Below a drone's belly plate, four legs hold a vibrating engine carrier through rubber. Design the leg. Depths are from the plate's underside.
- Top: against the 2 mm plate, M5 x 10 screw from above through a 5.5 mm hole.
- The carrier is 3 mm thick, from 77 to 80 mm deep, with a 14 mm hole here.
- A rubber half bush sits on each side of it: 20 mm outside, 10 mm bore, 12 mm high when squeezed as intended. The rubber must not be squeezed further, however hard the screw is turned.
- A 20 mm washer with an M5 screw closes the stack from below.
- If the rubber tears, the engine must stay on.
- Load: a quarter of 4.5 kg at 5 g, so 55 N in any direction at the carrier.

The squeeze is set by metal. A 10 mm spigot carries the rubber, and from its flange to its end it is 27 mm: two bushes of 12 mm and the 3 mm carrier. The washer seats on the spigot's end, so more torque can't crush the rubber. Flange and washer are both 20 mm wide against a 14 mm hole, so torn rubber doesn't drop the engine.

Above the flange the leg is a 12 mm shank, 92 mm overall. Sideways, 55 N at 78.5 mm gives 4.3 N m at the top. Even across the spanner flats, with the M5 hole taken out, that is about 30 MPa, easy for 6061-T6.

It is all round about one axis, so I turn it from bar and tap both ends M5, 10 mm deep. A short cone leads from flange to shank. Two flats, 10 mm across, hold it while the screws are tightened.

The model, in CadQuery:

```python
"""Hanger: one leg. The spigot's end is z = 0 and the plate's underside z = 92; BELLY_Z and CRADLE_Z are heights above the ground."""

import cadquery as cq

PITCH = {2.5: 0.45, 3: 0.5, 4: 0.7, 5: 0.8, 8: 1.25}
CORE = {2.5: 2.05, 3: 2.5, 4: 3.3, 5: 4.2}  # tap drills
RUN_OUT = 3  # pitches of drilled hole under a blind thread
LEAD_IN = 0.5
BELLY_Z = 482
FLATS_AF, FLATS_L = 10, 8  # for a spanner
CRADLE_Z, CRADLE_T = 402, 3
HANGER_D, HANGER_FLANGE_D, HANGER_SPIGOT_D, HANGER_TAP = 12, 20, 10, 10
MOUNT_H = 12


def tapped(body, face, d, depth):
    """A blind thread into the face, with the drilled hole under it."""
    return body.faces(face).workplane().cboreHole(CORE[d], d, depth, depth + RUN_OUT * PITCH[d])


def turned(outline):
    """A round piece about z, from its half section of radius and height."""
    return cq.Workplane("XZ").polyline(outline).close().revolve(360, (0, 0, 0), (0, 1, 0))


def spanner_flats(top):
    return (
        cq.Workplane("XY", origin=(0, 0, top - FLATS_L))
        .pushPoints([(0, -FLATS_AF * 3 / 4), (0, FLATS_AF * 3 / 4)])
        .box(2 * FLATS_AF, FLATS_AF / 2, FLATS_L, centered=(True, True, False))
    )


HANGER_L = BELLY_Z - CRADLE_Z + MOUNT_H
HANGER_STEP = 2 * MOUNT_H + CRADLE_T


def hanger_outline():
    spigot, flange, r = HANGER_SPIGOT_D / 2, HANGER_FLANGE_D / 2, HANGER_D / 2
    return [
        (spigot - LEAD_IN, 0),
        (spigot, LEAD_IN),
        (spigot, HANGER_STEP),
        (flange, HANGER_STEP),
        (flange, HANGER_STEP + 2),
        (r, HANGER_STEP + 6),
        (r, HANGER_L - 0.3),
        (r - 0.3, HANGER_L),
    ]


hanger = turned(hanger_outline() + [(0, HANGER_L), (0, 0)])
hanger = tapped(hanger, ">Z", 5, HANGER_TAP)
hanger = tapped(hanger, "<Z", 5, HANGER_TAP)
hanger = hanger.cut(spanner_flats(HANGER_L))

result = hanger
```
